A tracked robot carries its batteries and switchgear on trays above a watertight floor of 5 mm aluminium 5052. This part lies along the floor and gives the trays' studs something to hold.

- Four M6 studs stand in one line. From the rearmost, they are at 0, 136, 273 and 553 mm.
- The floor is flat from 127 mm behind the first stud to 567 mm ahead of it; beyond that it bends up.
- The front two studs hold down one 23 kg battery. Allow for 3 g on rough ground.
- Each stud needs at least 9 mm of thread.
- The floor must not be pierced.
- The trays rest on the part's top face.
- Two per robot, 80 a year.

A 5 mm floor is too thin for 9 mm of thread, and a hole through it would leak. So the threads go into a separate bar, 10 mm high and tapped right through, whose holes the floor closes from below.

At 3 g the battery pulls 23 × 9.81 × 3 = 677 N, or 340 N a stud, which is light work for M6 in aluminium 6061. That alloy also welds to the 5052 floor.

Flat bar 25 × 10 mm needs only sawing, drilling and tapping. The width leaves 9.5 mm beside each hole and a level seat for the trays. The bar is 680 mm long: it starts 117 mm behind the first hole and ends 10 mm past the last, so both ends stay on the flat, 4 mm or more from the bends.

CAD program (FreeCAD, mm):

```python
"""Floor bar. It lies along y, which points ahead, with its underside at z = 0; y = 0 is 318 mm ahead of the rearmost stud."""

import FreeCAD as App
import Part
from FreeCAD import Vector


def four(x, y, centre=(0, 0)):
    return [(centre[0] + i * x, centre[1] + j * y) for i in (-1, 1) for j in (-1, 1)]


BAR_X = 70
BAR_W = 25
BAR_H = 10
BAR_SPAN = (-435, 245)
BATTERY_AT = (85.5, 95)
BATTERY_PILLARS, SHELF_Y, SHELF_PILLARS = 140, -250, 68
PILLARS = four(BAR_X, SHELF_PILLARS, (0, SHELF_Y)) + four(BAR_X, BATTERY_PILLARS, (0, BATTERY_AT[1]))

bar = Part.makeBox(BAR_W, BAR_SPAN[1] - BAR_SPAN[0], BAR_H, Vector(-BAR_W / 2, BAR_SPAN[0], 0))
holes = [Part.makeCylinder(6 / 2, BAR_H, Vector(0, y, 0)) for x, y in PILLARS if x > 0]

result = bar.cut(holes)
Part.show(result)
```
